An operator sets the height of a 2.5 kg dispensing head on an upright guide and then locks it by hand with this part, without tools. It bears on the guide's side flank, a flat only 5 mm wide with a sloping face next to it; its axis meets the middle of that flat, and the head's side wall, tapped M6, lies from 0.3 to 7 mm out from it. The guide's bracket runs alongside, 5.5 mm from the axis, and ends 13 mm out from the flank, fingers need room beyond it, and the yearly number is 600.

The grip is smooth, and a firm pinch of 50 N with a friction of 0.4 gives 50 x 0.4 x 0.012 = 0.24 N m. On an M6 thread that makes about 0.24 / (0.2 x 0.006) = 200 N. The head is then gripped on both flanks, and with a friction of 0.15 it holds about 60 N, 2.4 times its weight.

The end is a plain dog, 4 mm in diameter and 1.5 mm long. It stays on the 5 mm flat with 0.5 mm to spare on each side, where a full 6 mm end would hang 0.5 mm over each edge and dent it. If its rim spreads with use, it can still be drawn back through the thread.

The grip is 12 mm in diameter and 12 mm long. Its 6 mm radius would hit the bracket, so it starts 24 mm from the tip, 11 mm beyond the bracket's edge.

The knob is turned in one piece from free-cutting steel and nickel-plated. Screw and grip cannot work loose from each other.

The part in build123d (millimetres):

```python
"""Lock knob."""

from build123d import *

KNOB_D = 12
KNOB_L = 12
KNOB_SHANK = 24
KNOB_M = 6
DOG_D = 4
DOG_L = 1.5


def outline(points):
    """A sketch through corners (x, y) or (x, y, radius)."""
    if sum(a[0] * b[1] - b[0] * a[1] for a, b in zip(points, [*points[1:], points[0]])) < 0:
        points = points[::-1]
    with BuildSketch() as s:
        Polygon(*[p[:2] for p in points], align=None)
        for x, y, r in (p for p in points if len(p) == 3):
            fillet(s.vertices().sort_by_distance((x, y, 0))[0], r)
    return s.sketch


KNOB_SIDE = [(DOG_D / 2 - 0.3, 0), (DOG_D / 2, 0.3), (DOG_D / 2, DOG_L), (KNOB_M / 2, DOG_L + 1), (KNOB_M / 2, KNOB_SHANK), (KNOB_D / 2 - 0.6, KNOB_SHANK), (KNOB_D / 2, KNOB_SHANK + 0.6),
             (KNOB_D / 2, KNOB_SHANK + KNOB_L - 0.6), (KNOB_D / 2 - 0.6, KNOB_SHANK + KNOB_L)]
points = [(0, 0), *KNOB_SIDE, (0, KNOB_SHANK + KNOB_L)]

with BuildPart() as p:
    revolve(Plane.XZ * outline(points), Axis.Z)

result = p.part
```
